- Joins a robot's upper arm to the output hub of a joint, at shoulder and elbow. Datum: the joint's axis, z = 0 on the hub's side, X through the hub's dowels.
- Hub: Ø40, reaches z = 4; its shaft's 17 mm bore is open toward the disc, for the cable; two 4 mm dowels at x = ±15 stand 6 mm out of it; four M4 threads on Ø30 at 45°.
- Arm: a coated tube 40 mm wide, lying along Y on z = 14. It ends 30 mm past the axis. Its screws go through to the hub's threads.
- A fixed 4 mm pin, 33.2 mm from the axis and 150° round from X, reaches z = 3. It must stop the shoulder 2° beyond -50° and +60°, and the elbow 2° beyond -110° and +75°. At the elbow the arm leaves the opposite way. The pin's 150° holds at 0° of the joint; from there the disc turns about Z by the joint's angle at the shoulder, and by minus that angle at the elbow.
- A cable plug of 9.9 x 10 mm passes along the axis.
- Up to 10 N m either way.
- 200 pieces a year for 100 robots.

Shoulder and elbow differ only in their end stops, and the arm leaves them in opposite directions. So one disc can serve both: it has two stop grooves, and at the elbow it is fitted half a turn round. The pin then runs in the other groove. At the pin's radius 5 mm of material stays between the two.

The disc is laser-sintered in PA12, Ø82 x 14. The grooves are 10 mm wide and 10 mm deep and leave 4 mm under the arm.

Torque enters through the two dowels, 333 N each at 10 N m, or 14 MPa on 4 x 6 mm. A printed hole would be too loose for that, so these are reamed to 4.03 mm.

On the arm's side two ridges, 1.5 mm high and 40.6 mm apart, hold the tube with its coat. They grip it over some 65 mm, so 10 N m makes a couple of only about 154 N. The four screws pass through 4.5 mm holes and clamp arm and disc to the hub together.

CAD program (CadQuery, mm):

```python
"""Arm disc. One groove is for A2; the other is for A3, where the disc sits half a turn round."""

import math
import cadquery as cq

LIMITS = {"A1": (-130, 130), "A2": (-50, 60), "A3": (-110, 75), "A4": (-140, 140), "A5": (-70, 60), "A6": (-120, 120), "grip": (0, 55)}
OVERRUN = 2  # from each end of the ranges of A1 to A4 to its hard stop
SHELL_L = 125
FRAME_T = 8
DRIVE_Z = 101
SINK = {2: (2.4, 4.2, 2.2), 2.5: (2.7, 5.4, 1.6), 3: (3.4, 6, 3.2), 4: (4.5, 8, 4.2)}  # thread: clearance hole, counterbore, its depth
PRINT_PLAY = 0.4  # across a sintered bore or slot; half of it on each side
SHAFT_BORE = 17
MODULE = 0.8
PINION_TEETH = 17
WHEEL_TEETH = 70
GEAR_CENTRES = MODULE * (PINION_TEETH + WHEEL_TEETH) / 2
GEAR_GAP = 0.5
WHEEL_Z = DRIVE_Z + FRAME_T + GEAR_GAP
WHEEL_L = 21.5
HUB_D, HUB_T, HUB_PCD = 40, 6, 30  # the wheel's flange
BRIDGE_DOWEL = (6, 16.5)
STOP_PIN_AT = (BRIDGE_DOWEL[0] - GEAR_CENTRES, BRIDGE_DOWEL[1])
DISC_GROOVE = (10, 10)
DOWEL_D, DOWEL_L, DOWEL_PLAY = 4, 12, 0.03  # two dowels carry the torque from the hub into seat or disc
DOWELS = [(HUB_PCD / 2, 0), (-HUB_PCD / 2, 0)]
DISC_D, DISC_T, DISC_GAP, DISC_RIDGE, DISC_WAY_D = 82, 14, 2, 1.5, 14.5
DISC_Z = SHELL_L + DISC_GAP
HUB_TOP = WHEEL_Z + WHEEL_L
DISC_RECESS = HUB_TOP - DISC_Z
ARM_W = 40


def polar(r, angle):
    return r * math.cos(math.radians(angle)), r * math.sin(math.radians(angle))


def drilled(d, depth, angle=140):
    """A blind hole with the drill's point, upwards from the origin."""
    point = d / 2 / math.tan(math.radians(angle / 2))
    return turned([(0, 0), (d / 2, 0), (d / 2, depth), (0, depth + point)])


def turned(outline):
    """A solid of revolution about Z from (radius, z) corners."""
    return cq.Workplane("XZ").polyline(outline).close().revolve(360, (0, 0, 0), (0, 1, 0))


def stop_groove(low, high, width, depth):
    """Way of the stop pin in a disc that turns from low to high; the pin meets its round ends OVERRUN further on."""
    r, angle = math.hypot(*STOP_PIN_AT), math.degrees(math.atan2(STOP_PIN_AT[1], STOP_PIN_AT[0]))
    over = OVERRUN - math.degrees((width - DOWEL_D) / 2 / r)
    start, end = angle - high - over, angle - low + over
    middle = (start + end) / 2
    inner, outer = r - width / 2, r + width / 2
    tip = math.hypot(r, width / 2)
    lead = math.degrees(math.atan2(width / 2, r))
    return (
        cq.Workplane("XY")
        .moveTo(*polar(outer, start))
        .threePointArc(polar(outer, middle), polar(outer, end))
        .threePointArc(polar(tip, end + lead), polar(inner, end))
        .threePointArc(polar(inner, middle), polar(inner, start))
        .threePointArc(polar(tip, start - lead), polar(outer, start))
        .close()
        .extrude(depth)
    )


# Disc that sits on an output wheel's hub
disc = cq.Workplane("XY").circle(DISC_D / 2).extrude(DISC_T).faces("<Z").edges().chamfer(0.5)

# pilot recess, round a collar that lines the shaft's mouth, where the cable bends
r = (HUB_D + PRINT_PLAY) / 2
collar = (SHAFT_BORE - PRINT_PLAY) / 2
disc = disc.cut(turned([(collar, 0), (r + 0.6, 0), (r, 0.6), (r, DISC_RECESS), (collar, DISC_RECESS)]))

for x, y in DOWELS:  # the stock that the print leaves for the reamer isn't drawn
    disc = disc.cut(drilled(DOWEL_D + DOWEL_PLAY, DOWEL_L - HUB_T + 1).translate((x, y, DISC_RECESS)))

# four screws and the cable's way
disc = disc.faces(">Z").workplane(origin=(0, 0, DISC_T)).polarArray(HUB_PCD / 2, 45, 360, 4).hole(SINK[4][0])
disc = disc.faces(">Z").workplane(origin=(0, 0, DISC_T)).hole(DISC_WAY_D)

# a stop groove for each range of turns
for low, high in [LIMITS["A2"], [180 - end for end in LIMITS["A3"][::-1]]]:
    disc = disc.cut(stop_groove(low, high, *DISC_GROOVE))

# the upper arm, with its coat, lies between two ridges
ridges = (
    cq.Workplane("XY", origin=(0, 0, DISC_T))
    .circle(DISC_D / 2)
    .extrude(DISC_RIDGE)
    .cut(cq.Workplane("XY", origin=(0, 0, DISC_T)).box(ARM_W + PRINT_PLAY + 0.2, 2 * DISC_D, 4 * DISC_RIDGE))
)

result = disc.union(ridges)
```
